Two driven rolls push welding wire through a feeder. Each turns on a fixed pin in the cast aluminium housing: this piece. Lengths count from the housing's back face.

- Housing: a 16 mm bore through a boss 16 mm high, with a recess of 20.5 x 2 at the back. An insulating plate then covers the back.
- The bronze gear that carries the roll has a 12.1 mm bore and is 49.6 mm long. It runs against the boss and is kept on by a 20 mm washer under an M6 screw.
- At 38 mm the roll takes 500 N from its pressure roller and, at right angles, 325 N from the wire at the motor's rated torque. At 22 mm the teeth that drive the gear add, on the upper roll, 110 N along the first force and 300 N along the second.
- 22 rpm, dusty, seldom greased.
- 800 a year.

The roll's forces act 22 mm out from the boss, those of the teeth 6 mm. Along the roller's push that makes 500 x 22 + 110 x 6 = 11,700 N mm, along the wire's 325 x 22 + 300 x 6 = 8,950 N mm. Together that is 14.7 N m in a 12 mm pin, or 86 MPa. Strength alone would allow mild steel, but the bronze runs on this pin in dust, so I want a harder surface. 42CrMo4 bar is tempered as sold: it can be turned and used with no heat treatment to bend it.

The seat is 16.03 mm for a press fit. Over its 14 mm length the aluminium sees about 44 MPa at the edge, which is why the seat is thicker than the running part. A head of 20 x 2 sinks into the recess, and the plate behind shuts it in, so the pin can't creep out.

The running part is 12.04 mm, with 0.06 of play, and ends at 66 mm. That leaves the gear 0.4 mm of float under the washer. The M6 thread is 15 deep.

The part in CadQuery (millimetres):

```python
"""Roll axle."""

import cadquery as cq

PITCH = {3: 0.5, 4: 0.7, 5: 0.8, 6: 1, 8: 1.25, 10: 1.5, 12: 1.75, 14: 2, 16: 2, 20: 1.5, 24: 1.5}  # M20 and M24 are fine threads
PAD_W_FEED = 16
ROLL_BORE = 12.1
ROLL_AXLE_L = 66
ROLL_SEAT = 16
ROLL_HEAD = 20
ROLL_HEAD_T = 2
EDGE = 0.5  # every outer corner has a lead-in chamfer


def tap(body, d, depth):
    """Blind tapped hole, drilled three pitches deeper than the thread."""
    body = body.faces(">Z").workplane().hole(d, depth)
    return body.faces(">Z").workplane().hole(round(d - PITCH[d] + 0.01, 1), depth + 3 * PITCH[d])


pin = (
    cq.Workplane("XY")
    .circle(ROLL_HEAD / 2)
    .extrude(ROLL_HEAD_T)
    .edges("%CIRCLE")
    .chamfer(EDGE)
    .faces(">Z")
    .workplane()
    .circle((ROLL_SEAT + 0.03) / 2)
    .extrude(PAD_W_FEED - ROLL_HEAD_T)
    .faces(">Z")
    .edges()
    .chamfer(EDGE)
    .faces(">Z")
    .workplane()
    .circle((ROLL_BORE - 0.06) / 2)
    .extrude(ROLL_AXLE_L - PAD_W_FEED)
    .faces(">Z")
    .edges()
    .chamfer(EDGE)
)

result = tap(pin, 6, 15)
```
